A pool cleaner has a water jet at each end. This flap opens in front of the running jet and covers the idle one, so that no water is drawn in there.

Datum: the hinge pin's axis, horizontal, Ø2 and 72 long (mm).

- Duct mouth: 60 wide, 21 high, centred 16.5 below the pin, with a rim 2.4 thick. Its face lies 2.8 outward of the pin and leans 3°, lower edge outward.
- Two lugs on the duct carry the pin at x ±29. They are 4 wide and rounded to radius 2.5 about it. Behind the pin each has a shoulder that rises inward at 7°, as a stop for 80° of opening.
- Opening in the shell: 72.6 wide, from 32.4 below the pin to 5.4 above.
- Load: a jet of about 1 N; suction from inside shuts it.
- Sun, chlorinated water. 60,000 a year.

The flap is a plate 2.2 thick and 71.4 wide, which leaves 0.6 at each side of the shell's opening. It reaches 31.2 below the pin, and so laps the mouth's lower edge by about 4 and its sides by more than 5.

A hood of radius 5 wraps the pin. Its inside radius of 2.8 clears the lugs by 0.3, and its top edge meets their shoulders squarely at 80°. At each end a cheek 2.2 thick carries the pin in a Ø2.3 hole; the sides of the shell's opening keep the pin in.

ASA keeps its colour in the sun, but is hardly denser than water: 6 cm³ × 0.07 g/cm³ is about 4 mN of closing weight. The suction must do the closing, so the pin is left loose.

It is injection moulded, with a slide at each end for the cheek and its hole.

CAD program (build123d, mm):

```python
"""Outlet flap. A plate with a hood over its hinge; the origin is on the hinge pin."""

from build123d import *

DRAFT = 1.0
HINGE_PIN = 2
FLAP_W = 71.4
FLAP_DROP = 31.2
FLAP_R = 5
FLAP_T = 2.2


def cross_pin(d, x0, x1, y, z):
    return Solid.make_cylinder(d / 2, x1 - x0, Plane.YZ.offset(x0).shift_origin((x0, y, z)))


inner, cheek = FLAP_R - FLAP_T, 2.2
with BuildPart() as flap:
    with BuildSketch(Plane.YZ):
        Circle(FLAP_R)
        Rectangle(FLAP_R, FLAP_DROP, align=(Align.MAX, Align.MAX))
        with Locations((-inner, -FLAP_R + 1.2)):
            Rectangle(2 * FLAP_R, FLAP_DROP, align=(Align.MIN, Align.MAX), mode=Mode.SUBTRACT)
        with Locations((-FLAP_R - 0.5, -2.4)):  # the groove under the hood
            Circle(1.1, mode=Mode.SUBTRACT)
    extrude(amount=FLAP_W / 2, both=True)
    with BuildPart(mode=Mode.SUBTRACT):  # the room between its cheeks
        with BuildSketch(Plane.YZ):
            Circle(inner)
            with Locations((-inner, 0)):
                Rectangle(3 * FLAP_R, 2 * FLAP_R, align=(Align.MIN, Align.MAX))
            Rectangle(2 * FLAP_R, 2 * FLAP_R, align=Align.MIN)
        extrude(amount=FLAP_W / 2, both=True)
        with BuildSketch(Plane.XZ.offset(FLAP_R)):
            Rectangle(FLAP_W - 2 * cheek, 40)
        extrude(amount=-3 * FLAP_R, taper=-DRAFT, mode=Mode.INTERSECT)
    add(cross_pin(HINGE_PIN + 0.3, -FLAP_W, FLAP_W, 0, 0), mode=Mode.SUBTRACT)
    fillet(flap.edges().filter_by(Axis.Y).group_by(Axis.Z)[0], 1.5)

result = flap.part
```
